Satellite antennas have to stand outside a robot's roof, one on each side. This arm holds one of them.

Datum: x outward from the robot's middle, z up from the roof's flat top. The roof is flat to x = 221, then slopes to x = 250 at z = −37. Below that the side is upright at x = 250: the plastic roof's edge down to z = −45, then the body's aluminium wall from z = −47.
- Roof: a metal pillar end, 10 mm across, with an M6 thread at x = 187, flush with the roof
- Side: an M5 nut at z = −105
- Antenna: 160 mm across, 0.43 kg, M6 thread facing down, at x = 313. Its plug runs inward, 1.5 mm above the antenna's seat
- Lead: comes up through a rubber gland at x = 207, 16.4 mm across and 2 mm high

The plastic roof must carry no load. Stay below z = 25 and within x = 350. It sees sun, rain and the jolts of sills. Two per robot, 120 a year.

The arm wraps round a sloping roof edge, which suits printing. I use PETG, built upside down on the flat top, with supports only in the holes, then painted.

Two fixings hold it: one screw into the roof pillar, and one through a tab 20 mm thick that hangs down the body's side to z = −123. An arm that lay on the roof's flat from x = 168 to 222 would load it: its 10.2 mm hole leaves no plastic over the 10 mm pillar end, and if the side screw slipped, a jolt of 5 g would put up to 21 × 126 / 35 = 76 N on the roof. So a steel washer 18 x 1.6 goes between pillar and arm, and the arm's underside lies at z = 1.6. The washer touches the roof round the pillar, but it stands on the pillar's metal. The tab's inner face is cut back by 1 mm as far down as z = −50, so the arm clears the roof's slope and edge by at least 1 mm. If the side screw slips, the tab leans on the body's aluminium wall.

The arm is 32 mm wide. Its top lies at z = 19, flat for the antenna, so the plug passes over it. A 33 mm gusset joins tab and overhang, where the arm is 28 mm deep. A jolt of 5 g puts 21 N on the antenna; over 43 mm that is 0.9 N m, and the stress is negligible. The depth is there for stiffness and for the screws.

Plastic creeps under a tight screw, so both M6 seats take steel sleeves 10 mm long. On bare plastic the M5 screw in the tab would slacken too, so it takes the same sleeve, sunk 10 mm into the tab. The sleeve stands on the body's wall, and its cone head holds the plastic. A 10 mm washer goes under the M5 screw's head, which at 8.5 mm sits narrowly on the sleeve's 6.2 mm bore. A 20 mm hole clears the lead's gland by 1.8 mm all round. With the arm flat on the roof it would be a cup without a drain, which could hold rain 17 mm deep over the gland; the rain runs down round the gland and out through the 1.6 mm gap under the arm. The gland stands 0.4 mm up into the hole, so a tighter one would choke this drain.

The part in build123d (millimetres):

```python
"""Antenna bracket. Sits over the roof's bevel; x runs outward from the robot's middle, z from the roof's top."""

from build123d import *

WIDTH = 500
HALF = WIDTH / 2
ROOF_Z = 854
ROOF_TOP = 899
PLAY = 0.2
ROOF_LIP = 8
ROOF_BEVEL = 29
MAST_COUNTERBORE = 13
SLEEVE_D, SLEEVE_L = 10, 10  # takes a screw's preload off the plastic, M6 or M5
BRACKET_W = 32
BRACKET_T = 19
BRACKET_IN = 168
BRACKET_OUT = 336
BRACKET_TAB, BRACKET_LOW, BRACKET_GUSSET, BRACKET_UNDER = 20, 776, 33, 890
BRACKET_SCREW_X, BRACKET_SCREW_Z, COAX_X, COAX_HOLE = 187, 794, 207, 20  # the hole drains round the gland
WASHER_T = 1.6  # a steel washer on the pillar holds the arm off the roof
EDGE_GAP, EDGE_LOW = 1, 849  # the tab stands off the roof's edge, down to this height
ANTENNA_X = 313
MIN = (Align.CENTER, Align.CENTER, Align.MIN)
MAX = (Align.CENTER, Align.CENTER, Align.MAX)
CUT = Mode.SUBTRACT


def sleeve_seat(above):
    """A limiter's seat at the open locations: a cone, which prints without support, under a counterbore."""
    Cylinder(MAST_COUNTERBORE / 2, above, align=MIN, mode=CUT)
    Cone((SLEEVE_D + PLAY) / 2, MAST_COUNTERBORE / 2, (MAST_COUNTERBORE - SLEEVE_D - PLAY) / 2, align=MAX, mode=CUT)
    Cylinder((SLEEVE_D + PLAY) / 2, SLEEVE_L, align=MAX, mode=CUT)


low, under, knee, tab = BRACKET_LOW - ROOF_TOP, BRACKET_UNDER - ROOF_TOP, ROOF_Z + ROOF_LIP - ROOF_TOP, HALF + BRACKET_TAB
with BuildPart() as bracket:
    with BuildSketch(Plane.XZ):
        Polygon((BRACKET_IN, WASHER_T), (HALF - ROOF_BEVEL + 1, WASHER_T), (HALF + EDGE_GAP, knee + 1),
                (HALF + EDGE_GAP, EDGE_LOW - ROOF_TOP + EDGE_GAP), (HALF, EDGE_LOW - ROOF_TOP),  # a bevel, which prints without support
                (HALF, low), (tab, low), (tab, under - BRACKET_GUSSET),
                (tab + BRACKET_GUSSET, under), (BRACKET_OUT, under), (BRACKET_OUT, BRACKET_T), (BRACKET_IN, BRACKET_T), align=None)
    extrude(amount=BRACKET_W / 2, both=True)
    upright = bracket.edges().filter_by(Axis.Z).group_by(Axis.X)
    fillet(upright[0] + upright[-1], BRACKET_W / 3)
    fillet(bracket.edges().filter_by(Axis.X).group_by(Axis.Z)[0], BRACKET_W / 3)
    with Locations((BRACKET_SCREW_X, 0, WASHER_T + SLEEVE_L), Location((ANTENNA_X, 0, BRACKET_T - SLEEVE_L), (180, 0, 0)),
                   Location((HALF + SLEEVE_L, 0, BRACKET_SCREW_Z - ROOF_TOP), (0, 90, 0))):
        sleeve_seat(BRACKET_T)
    with Locations((COAX_X, 0, BRACKET_T)):
        Hole(COAX_HOLE / 2)

result = bracket.part
```
